A farm carrier's front bumper and the deck on it, with a cabinet, weigh about 35 kg together and hang on two arms, one at each side of the chassis. Seen from the side, with y rearward from the cabinet's front face and z up from the ground, the bumper's inner face is at y = -29 and the deck's underside at z = 372. A cross rib under the deck, 20 mm high, ends at y = 280. The chassis takes two M10 bolts at y = 50 and 100, z = 315. Across the machine there is room from 219 mm, the shimmed chassis face, to the track's edge at 225. The track's front end sweeps a circle of 107 mm radius about y = 220, z = 217. The bumper reaches down to z = 280. Behind it, inboard of each arm, sits an oval lamp that ends 218 mm from the machine's middle and reaches from z = 310.5 to 355.5 and back to y = 5. Each arm also needs a towing eye for a 20 mm shackle pin, for 2.6 kN. Yearly number: 240.

There are only 6 mm between chassis and track, so the arm is flat plate, 5 mm thick, and gets its stiffness from depth. At the front it is 84 mm deep, from the deck's underside down to z = 288, and backs the bumper. Behind the bolts the lower edge climbs steeply and then runs back to a 20 mm tail that meets the cross rib. This keeps it 17 mm or more from the belt.

The bolt holes are 11 mm, for M10. The towing eye is 22 mm, at y = 5 and z = 255, on a tongue of the same plate with 15 mm of metal round the hole, so down to z = 229. In the arm's deep front, at z = 310, it couldn't be used: a 20 mm pin there runs into the lamp about 5 mm inboard of the arm, before it is through a shackle's leg, and the bumper stands in the way of any level pull. From the tongue, a shackle up to 44 mm across its eyes swings forward under the bumper, with 3 mm to spare.

The pull acts 60 mm below the bolts and turns the arm with 2,600 x 0.06 = 156 N m. The bolts, 50 mm apart, take 3.1 kN each from that and 1.3 kN each from the pull itself, together 3.4 kN, or 3,400 / (10 x 5) = 68 MPa on the edges of their holes. If the 15 mm of metal below the eye took the whole pull, it would see 2,600 / (15 x 5) = 35 MPa.

S235 is enough. The outline is laser-cut, and the arm is welded to deck, bumper and rib and powder coated with them.

The part in OpenSCAD (millimetres):

```openscad
// Bumper arm. Drawn in (y, z)

$fn = 96;

HULL_FRONT = 142;
FRONT_EYE_AT = [5, 255];  // low enough for a shackle to swing forward under the bumper
FRONT_EYE_D = 22;
FRONT_EYE_R = 26;  // half the width of the tongue round the eye
TUBE_W = 40;
TUBE_H = 20;
FRAME_TOP = 355;
BUMPER_BOLT_Y = [50, 100];
BUMPER_FRONT = -32;
BUMPER_BOTTOM = 280;
BUMPER_TOP = 375;
BUMPER_T = 3;
BUMPER_ARM_T = 5;
BUMPER_ARM_REAR = 280;
DECK_RIB_H = 20;
CLEAR_10 = 11;
RAIL_Z = FRAME_TOP - TUBE_H - TUBE_W / 2;

function unit(v) = v / norm(v);

// The arc of radius r that rounds corner p between its neighbours a and b.
function corner(a, p, b, r) =
    let (
        u = unit(a - p),
        v = unit(b - p),
        half = acos(u * v) / 2,
        centre = p + unit(u + v) * r / sin(half),
        start = p + u * r / tan(half) - centre,
        from = atan2(start[1], start[0]),
        turn = 180 - 2 * half,
        way = cross(u, v) < 0 ? 1 : -1,
        steps = max(1, ceil($fn * turn / 360))
    )
    [for (i = [0 : steps])
        let (angle = from + way * turn * i / steps)
        centre + r * [cos(angle), sin(angle)]];

function xy(p) = [p[0], p[1]];

// A polygon through [x, y], or [x, y, corner radius].
module outline(points) {
    n = len(points);
    polygon([
        for (i = [0 : n - 1])
            let (p = points[i])
            each len(p) == 3
                ? corner(xy(points[(i + n - 1) % n]), xy(p), xy(points[(i + 1) % n]), p[2])
                : [p]
    ]);
}

front = BUMPER_FRONT + BUMPER_T;
top = BUMPER_TOP - BUMPER_T;
low = BUMPER_BOTTOM + 8;
eye_front = FRONT_EYE_AT[0] - FRONT_EYE_R;
eye_rear = FRONT_EYE_AT[0] + FRONT_EYE_R;
eye_low = FRONT_EYE_AT[1] - FRONT_EYE_R;
tongue = [
    [eye_front, low, 5],
    [eye_front, eye_low, FRONT_EYE_R - 1],
    [eye_rear, eye_low, FRONT_EYE_R - 1],
    [eye_rear, low, 10]
];

module arm() {
    linear_extrude(height = BUMPER_ARM_T, center = true)
        difference() {
            outline([
                [front, low],
                each tongue,
                [BUMPER_BOLT_Y[1] + 18, low, 10],
                [HULL_FRONT + 8, top - 32, 20],
                [BUMPER_ARM_REAR, top - DECK_RIB_H, 5],
                [BUMPER_ARM_REAR, top],
                [front, top]
            ]);
            for (y = BUMPER_BOLT_Y)
                translate([y, RAIL_Z])
                    circle(d = CLEAR_10);
            translate(FRONT_EYE_AT)
                circle(d = FRONT_EYE_D);
        }
}

arm();
```
